Mount a servo motor on a shoulder reducer, and close the reducer's grease room. Datum is the reducer case's outer face, z = 0, with z outward along its axis.

The case has a spigot 268 mm across and 8 mm high, with an O-ring. The spigot's bore, 230 mm across, is the mouth of the grease room. Twenty-four holes for M12 lie on a 305 mm circle, first at 7.5°. They lead to threads in the column behind the case, and these screws hold case and mount together. The column's recess round the case is 341 mm across and ends at z = 20.

The motor's flange must sit at z = 42. It is 190 mm square, with a spigot 180 × 8 mm and an O-ring, and four M12 on a 215 mm circle at 45°. The motor weighs 36 kg, is 335 mm long and peaks at 86 N m. The reducer's input hub, 56 mm across, turns on the axis up to z = 32.

Grease must be filled and drained with the motor in place. 150 a year, IP65.

Two spigots must share one axis, and a long motor hangs from the face. A stiff disc with both recesses machined true to each other answers this. I cast it in ductile iron and machine only its two faces, recesses and holes.

The disc is 338 mm across, which leaves 1.5 mm round it in the column's recess. Its rim is spot-faced to 20 mm under the 24 screw heads, so the rough casting needs no full facing there. A raised pad brings the motor to z = 42.

Each recess is 9 mm deep for an 8 mm spigot, so the flat faces seat first. Between them 24 mm of iron remains. The cored middle hole is at least 66 mm across and clears the turning hub by 5 mm.

Two M16 × 1.5 plug holes lie 116 mm above and below the axis, just outside the motor's flange. One fills and the other drains. The case's spigot covers a little over half of each hole, and the rest opens into the grease room.

CAD program (CadQuery, mm):

```python
"""Axis 3 adapter."""

import math
import cadquery as cq

PITCH = {12: 1.75}  # ISO 261
CLEAR = {12: 13.5}  # ISO 273
SINK = {12: 20}  # DIN 974
DRILL_POINT = 118
LEAD_IN = 0.8
STOCK = 3

MOTOR_SPIGOT, MOTOR_PCD = 180, 215
SPIGOT_L = 8
CHEEK_OUT = 300
COVER_Y = 280
MOTOR_Y = 322
FLANGE, BODY = 326, 284  # diameters
CASE_STEP = 16
ADAPTER_LIP = 12
PLUG_SPOTS = [(0, 116), (0, -116)]

rim, top = CHEEK_OUT - COVER_Y, MOTOR_Y - COVER_Y
pilot, deep = BODY - CASE_STEP, SPIGOT_L + 1
cast_rim = rim + STOCK


def core_radius(z):
    """Radius of the cast, tapered core at height z."""
    return 33 + 2 * (z + STOCK) / (top + 2 * STOCK)


# casting
r = (FLANGE + ADAPTER_LIP) / 2
flange = (
    cq.Workplane("XZ")
    .polyline([(0, 0), (r - 0.7 * STOCK / (cast_rim + STOCK), 0), (r - 0.7, cast_rim), (0, cast_rim)])
    .close()
    .revolve(360, (0, 0), (0, 1))
    .faces(">Z")
    .edges()
    .fillet(2)
)

corners = [(-98, -98), (-30, -137), (30, -137), (98, -98), (98, 98), (30, 137), (-30, 137), (-98, 98)]
pad_outline = cq.Sketch().polygon([*corners, corners[0]]).vertices().fillet(15)
pad = cq.Workplane("XY", origin=(0, 0, cast_rim)).placeSketch(pad_outline).extrude(top - cast_rim, taper=3)

# case pilot, core and motor spigot
bore = (
    cq.Workplane("XZ")
    .polyline(
        [
            (0, 0),
            (pilot / 2 + LEAD_IN, 0),
            (pilot / 2, LEAD_IN),
            (pilot / 2, deep),
            (core_radius(deep), deep),
            (core_radius(top - deep), top - deep),
            (MOTOR_SPIGOT / 2, top - deep),
            (MOTOR_SPIGOT / 2, top - LEAD_IN),
            (MOTOR_SPIGOT / 2 + LEAD_IN, top),
            (0, top),
        ]
    )
    .close()
    .revolve(360, (0, 0), (0, 1))
)

# tapped hole for the motor's screws
depth = 19
core, end = (12 - PITCH[12]) / 2, depth + 3 * PITCH[12]
tapped = (
    cq.Workplane("XZ")
    .polyline(
        [
            (0, 0),
            (6, 0),
            (6, -depth),
            (core, -depth),
            (core, -end),
            (0, -end - core / math.tan(math.radians(DRILL_POINT / 2))),
        ]
    )
    .close()
    .revolve(360, (0, 0), (0, 1))
    .val()
)
motor_holes = (
    cq.Workplane("XY", origin=(0, 0, top))
    .polarArray(MOTOR_PCD / 2, 45, 360, 4)
    .eachpoint(lambda loc: tapped.moved(loc), True)
)

result = (
    flange.union(pad)
    .cut(bore)
    .cut(motor_holes)
    .copyWorkplane(cq.Workplane("XY", origin=(0, 0, cast_rim)))
    .polarArray((FLANGE - 21) / 2, 7.5, 360, 24)
    .cboreHole(CLEAR[12], SINK[12] + 2, STOCK)
    .copyWorkplane(cq.Workplane("XY", origin=(0, 0, top)))
    .pushPoints(PLUG_SPOTS)
    .hole(16)
)
```
